We measure household current as a voltage drop, and this part makes that drop. It joins two copper bars edge to edge in one plane; both are 2.5 mm thick.

The sense wires are soldered into the copper, 3.5 mm beyond each end of your part. Between these two points we want 180 to 220 µΩ, steady as the meter warms up. The gap between the bars follows your length, up to 15 mm; the width may be up to 12 mm.

Current is 80 A continuous, with 2.4 kA for half a cycle (10 ms) in a fault. The case is closed and unventilated, so keep the loss at 80 A under 1.5 W. We build 200,000 meters a year with one each.

Resistance that hardly moves with temperature points to manganin; copper would drift by about 4% in 10 K.

At the bars' 2.5 mm thickness both faces lie flush and the ends butt squarely for beam welding. With 0.43 µΩ m, a piece 12 mm long and 10 mm wide has 0.43 x 0.012 / (0.010 x 0.0025) = 206 µΩ. The 7 mm of copper inside the sense points add about 4, so the wires see 210 µΩ, within the band.

At 80 A that gives 17 mV, and 80² x 210 µΩ = 1.3 W. In the fault the piece takes up about 2,400² x 0.01 x 206 µΩ = 12 J. It weighs 2.5 g, so it warms by only some 12 K.

The shape stays a plain rectangle, without holes or notches that would disturb the resistance. It is sheared to length from strip of its own width, so there is one cut a piece and no waste.

CAD program (FreeCAD, mm):

```python
"""Shunt."""

import FreeCAD as App
import Part
from FreeCAD import Vector

BAR_T = 2.5
SHUNT_L = 12
SHUNT_W = 10

shunt = Part.makeBox(SHUNT_L, SHUNT_W, BAR_T, Vector(-SHUNT_L / 2, -SHUNT_W / 2, 0))

result = shunt
Part.show(result)
```
